Behind a slotted plate, something has to take the thread of a proximity switch while a fitter tightens the nut in front with one spanner. Design that piece; 1,000 a year.

With the middle of the slot as datum, the recess behind the plate is 20.3 mm long, 8.3 mm wide and 5.3 mm deep, with round ends. The slot through the remaining 1.1 mm is 5.3 mm wide. The switch has an M5 x 0.5 barrel and must be able to move 4 mm either way along the slot. The piece mustn't stand out of the recess. Coolant gets in, and the only load is the light pull of the nut.

It works as a nut that can't turn. At 8 mm wide in an 8.3 mm recess, its straight sides hold it against the spanner. At 12 mm long it can move by 8 mm and still have 0.3 mm to spare.

The thickness of 5 mm stays 0.3 mm inside the recess and gives the fine M5 x 0.5 thread ten turns, ample for the nut's light pull.

The outline is flat, so it is laser-cut from C45 plate. The hole is left out of the laser's path, which would harden its edge just where the tap has to cut. It is drilled 4.5 mm and tapped M5 x 0.5; the program draws it at the thread's full 5 mm. Then the piece is blackened. Its round ends match the recess.

CAD program (build123d, mm):

```python
"""Counter-support."""

from build123d import *

SUPPORT_L = 12
SUPPORT_H = 8
SUPPORT_T = 5

with BuildPart() as support:
    with BuildSketch():
        SlotOverall(SUPPORT_L, SUPPORT_H)
        Circle(5 / 2, mode=Mode.SUBTRACT)
    extrude(amount=SUPPORT_T)

result = support.part
```
